- Job: floor of a sewer inspection quadcopter, and roof over its power board against drips.
- Datum: aircraft's centre; x right, y forward, mm.
- Four arms on top, at 48.7° either side of the x axis: M3 at radii 64 and 82, 8.5 to each side; 6 mm pin at radius 73. Each arm must slide outward alone.
- Four legs below, one under each arm and held by the same M3 holes; the arm's pin passes the plate and reaches 2 mm into the leg.
- Other M3 screws: (±16, 35.25), (±38, −91), (±20, 113), (±49, ±18), (±32, ±18).
- Board housing below: x ±44.4, y ±52.4. Leads rise at y 62.5, x ±16, and outside at x ±57.5.
- Ranger below: M3 at (±24.5, 84), 11.5 mm collar at (0, 76).
- Drivers pass upward at (±20, 63) and (±20, 103).
- Battery above, 50 wide: 16 mm straps round it at y −108 and from the rear edge, y −125.
- Loads at one corner: 30 N sideways on the arm at radius 220, or 76 N up on the leg's foot at radius 173.
- Five a year.

The plate mostly works in its own plane, holding the arm roots, so flat sheet suits it. I choose 1.5 mm aluminium 6061, laser cut: the outline and some forty openings come in one step, and the ranger's nuts can be pressed into 4.2 mm holes.

The board must stay dry, so over its housing there are only screw holes. The leads use a 52 × 12 mm window just ahead of it, which also passes the two rear drivers; the front two get 6.5 mm holes. The waist is 54 mm from the centre line, inside the leads that climb at 57.5 mm.

The arms' pins sit in 6.5 mm slots that run out through the edge, so an arm leaves sideways once its screws are out and the leg below is lowered 2 mm, clear of the pin.

At the tail a 20 × 60 mm window saves mass and leaves a 6 mm bar along the rear edge for the strap to loop round. Two 20 × 3.5 mm slots beside the battery take the other strap.

The part in CadQuery (millimetres):

```python
"""Lower plate. It is the power board's roof, and has only screw holes over the board's housing."""

import cadquery as cq

ARM_ANGLE = 48.7
ARM_ANGLES = (ARM_ANGLE, -ARM_ANGLE, 180 + ARM_ANGLE, 180 - ARM_ANGLE)
PLATE_T = 1.5
M3_CLEAR = 3.4
CLINCH_HOLE = 4.2
DRIVER_HOLE = 6.5  # lets a driver through to the scanner's screws
ROOT_OUT = 88
SHOULDER_HALF = 16
ROOT_HOLES = [(u, v) for u in (64, 82) for v in (-8.5, 8.5)]
PILOT_U = 73
PILOT_HOLE = 6.5
PILOT_SLOT = 30
BATTERY = (50, 160, 38)
STOP_POSTS = [(-16, 35.25), (16, 35.25)]
TAIL_Y = -125
STRAP_Y = -108
STRAP_SLOT = (3.5, 20)
STRAP_BAR = 6
POWER_HOLES = [(x, y) for x in (-32, 32) for y in (-18, 18)]
COMPUTER_Y = -65
COMPUTER_HOLES = [(x, y) for y in (26, -26) for x in (-38, 38)]
TAIL_POSTS = [(x, COMPUTER_Y + y) for x, y in COMPUTER_HOLES[2:]]
SCANNER_Y = 83
SCANNER_HOLES = [(x, y) for x in (-20, 20) for y in (-20, 20)]  # M3 on a 40 mm square
NOSE_Y = 113
NOSE_T = 10
NOSE_HOLES = [(-20, 0), (20, 0)]
SIDE_CAMERA_X = 49
BRACKET_HOLES = [(0, -18), (0, 18)]
RANGER_Y = 84
RANGER_PORT_Y = -8
RANGER_EARS = [(-24.5, 0), (24.5, 0)]
RANGER_COLLAR = (11.5, 5)  # keeps water on the lower plate out of the ranger's socket
FRONT_WAY, FRONT_WAY_Y = (52, 12), 60.5  # ahead of the board's housing
LOWER_WAIST = 54
ARMS = [cq.Location(cq.Vector(0, 0, 0), cq.Vector(0, 0, 1), a) for a in ARM_ANGLES]
SIDES = [cq.Location(cq.Vector(x, 0, 0)) for x in (SIDE_CAMERA_X, -SIDE_CAMERA_X)]


def plan(places, points):
    """The points of each place, in the plates' plan."""
    return [(place * cq.Location(cq.Vector(*p))).toTuple()[0][:2] for place in places for p in points]


def both_sides(half):
    """A closed outline from its right half."""
    return [*half, *((-x, y) for x, y in reversed(half))]


def lobes(waist):
    """A plate's right edge round the two arm roots."""
    tip, half = ROOT_OUT + 2, SHOULDER_HALF + 1
    rear, front = (plan([arm], [(tip, -half), (tip, half)]) for arm in (ARMS[1], ARMS[0]))
    return [*rear, (waist, -32), (waist, 32), *front]


SHARED_HOLES = plan(ARMS, ROOT_HOLES) + STOP_POSTS + TAIL_POSTS + [(x, NOSE_Y + y) for x, y in NOSE_HOLES]
PLATE_HOLES = {
    M3_CLEAR: SHARED_HOLES + POWER_HOLES + plan(SIDES, BRACKET_HOLES),
    CLINCH_HOLE: [(x, RANGER_Y + y) for x, y in RANGER_EARS],
    DRIVER_HOLE: [(x, SCANNER_Y + y) for x, y in SCANNER_HOLES[1::2]],
    RANGER_COLLAR[0] + 0.5: [(0, RANGER_Y + RANGER_PORT_Y)],
}

points = both_sides([(32, TAIL_Y), (32, -101), (47, -95), *lobes(LOWER_WAIST), (29, 92), (29, NOSE_Y + NOSE_T / 2 + 1)])
outline = cq.Sketch().polygon([*points, points[0]]).vertices().fillet(4)
plate = cq.Workplane("XY").placeSketch(outline).extrude(PLATE_T)

for angle in ARM_ANGLES:
    pilot_slot = (
        cq.Workplane("XY")
        .center(PILOT_U + PILOT_SLOT / 2, 0)
        .slot2D(PILOT_SLOT + PILOT_HOLE, PILOT_HOLE)
        .extrude(PLATE_T)
        .rotate((0, 0, 0), (0, 0, 1), angle)
    )
    plate = plate.cut(pilot_slot)

front_way = (
    cq.Workplane("XY", origin=(0, FRONT_WAY_Y, 0))
    .rect(*FRONT_WAY)
    .extrude(PLATE_T)
    .edges("|Z")
    .fillet(3)
)
strap_slots = (
    cq.Workplane("XY")
    .pushPoints(both_sides([(BATTERY[0] / 2 + STRAP_SLOT[0] / 2, STRAP_Y)]))
    .slot2D(STRAP_SLOT[1], STRAP_SLOT[0], 90)
    .extrude(PLATE_T)
)
# for the tail strap, and lightening
tail_way = (
    cq.Workplane("XY", origin=(0, TAIL_Y + STRAP_BAR + 60 / 2, 0))
    .rect(STRAP_SLOT[1], 60)
    .extrude(PLATE_T)
    .edges("|Z")
    .fillet(2)
)
plate = plate.cut(front_way).cut(strap_slots).cut(tail_way)

for d, places in PLATE_HOLES.items():
    plate = plate.faces(">Z").workplane(origin=(0, 0, PLATE_T)).pushPoints(places).hole(d)

result = plate
```
